- The turning face of a 16-way liquid selector. It joins a centre port to one outer port and shuts off the rest.
- Datum, mm: the axis of rotation and the stator's sealing face.
- Stator: lapped stainless steel, a 1 mm port in the centre and sixteen on Ø48, the first on +y. At home, with the pins as given below, the groove meets that one.
- Shaft: a flat head, Ø52, 4 mm from the stator at working height. Two Ø4 pins at x = +17 and −13 stand 2.5 proud of it.
- Springs behind the shaft press with 675 N.
- Housing bore: Ø56. Leakage must get out to the housing's drain, beside the shaft's head.
- DMF and piperidine at up to 125 kPa.
- It turns in steps of 22.5°; the drive gives 4.3 N m.
- 600 a year.

Sealing pressure, torque and chemicals settle this part. PTFE resists the reagents and has low friction. At 600 a year it is turned and milled from bar, and the lands are lapped last.

- **Lands.** A full 52 mm face would spread 675 N over 2,120 mm², only 0.32 MPa. I mill 0.4 mm away and leave a ring from radius 22 to 26 and a 4.5 mm spoke. About 680 mm² remains, giving 1 MPa, eight times the liquid's pressure.
- **Groove.** It is 1.5 mm wide and 1 mm deep, from the centre to radius 24. The land outside its end is 1.25 mm wide.
- **Torque.** 0.15 × 675 N × 22.6 mm = 2.3 N m, about half of what the drive gives.
- **Drive and drain.** Two 4.1 mm through holes fit the pins. They also carry leakage to the back, where two shallow grooves lead it outward.

Plain PTFE wears and creeps. The springs follow it, and the rotor is a service part. A new one must go on with its lands toward the stator: the holes also fit the pins with the rotor turned over, and the drain grooves would then let two outer ports leak into the housing.

The model, in FreeCAD:

```python
"""Rotor seal. The stator's sealing face lies at z = 55 here, and +z points to the stator."""

import math

import FreeCAD as App
import Part
from FreeCAD import Vector

DOWN = Vector(0, 0, -1)
PORT_CIRCLE = 48
SEAL_Z = 55
HEAD_Z = 51
ROTOR_D = 52
DRIVE_PINS = [(17, 0), (-13, 0)]  # on unlike radii, so that the rotor can't go on half a turn out
DRIVE_HOLE = 4.1
GROOVE = (1.5, 1)
LAND_R, SPOKE_W, LAND_H, LAND_CORNER, DRAIN_GROOVE = 22, 4.5, 0.4, 3.5, (1.5, 0.5)


def line(a, b):
    return Part.LineSegment(a, b).toShape()


def arc(a, b, c):
    return Part.Arc(a, b, c).toShape()


def rotor_relief():
    """All of the rotor's face but its lands: a ring over the outer ports, and a spoke to the middle one."""
    z = SEAL_Z
    w = SPOKE_W / 2
    # centre of the right corner's arc, which touches both the spoke and the ring
    x = w + LAND_CORNER
    y = math.sqrt((LAND_R - LAND_CORNER) ** 2 - x ** 2)
    end = math.atan2(y, x)
    middle = (end + math.pi) / 2
    mx = x + LAND_CORNER * math.cos(middle)
    my = y + LAND_CORNER * math.sin(middle)
    ex, ey = LAND_R * math.cos(end), LAND_R * math.sin(end)
    return Part.Face(Part.Wire([
        arc(Vector(ex, ey, z), Vector(0, -LAND_R, z), Vector(-ex, ey, z)),
        arc(Vector(-ex, ey, z), Vector(-mx, my, z), Vector(-w, y, z)),
        line(Vector(-w, y, z), Vector(-w, 0, z)),
        arc(Vector(-w, 0, z), Vector(0, -w, z), Vector(w, 0, z)),
        line(Vector(w, 0, z), Vector(w, y, z)),
        arc(Vector(w, y, z), Vector(mx, my, z), Vector(ex, ey, z)),
    ]))


def port_groove():
    """The slot from the middle port to an outer one."""
    z = SEAL_Z
    r = GROOVE[0] / 2
    y = PORT_CIRCLE / 2
    return Part.Face(Part.Wire([
        arc(Vector(-r, 0, z), Vector(0, -r, z), Vector(r, 0, z)),
        line(Vector(r, 0, z), Vector(r, y, z)),
        arc(Vector(r, y, z), Vector(0, y + r, z), Vector(-r, y, z)),
        line(Vector(-r, y, z), Vector(-r, 0, z)),
    ]))


def make_rotor_seal():
    """Its groove joins the stator's middle port to one of the outer ones. What creeps past a land drains by the pins' holes to the weep hole."""
    rotor = Part.makeCylinder(ROTOR_D / 2, SEAL_Z - HEAD_Z, Vector(0, 0, HEAD_Z))
    rotor = rotor.cut(rotor_relief().extrude(DOWN * LAND_H))
    rotor = rotor.cut(port_groove().extrude(DOWN * GROOVE[1]))
    for x, y in DRIVE_PINS:
        rotor = rotor.cut(Part.makeCylinder(DRIVE_HOLE / 2, SEAL_Z - HEAD_Z, Vector(x, y, HEAD_Z)))
    for x, y in DRIVE_PINS:
        start = x if x > 0 else x - ROTOR_D / 2
        corner = Vector(start, y - DRAIN_GROOVE[0] / 2, HEAD_Z)
        rotor = rotor.cut(Part.makeBox(ROTOR_D / 2, DRAIN_GROOVE[0], DRAIN_GROOVE[1], corner))
    return rotor


result = make_rotor_seal()
Part.show(result)
```
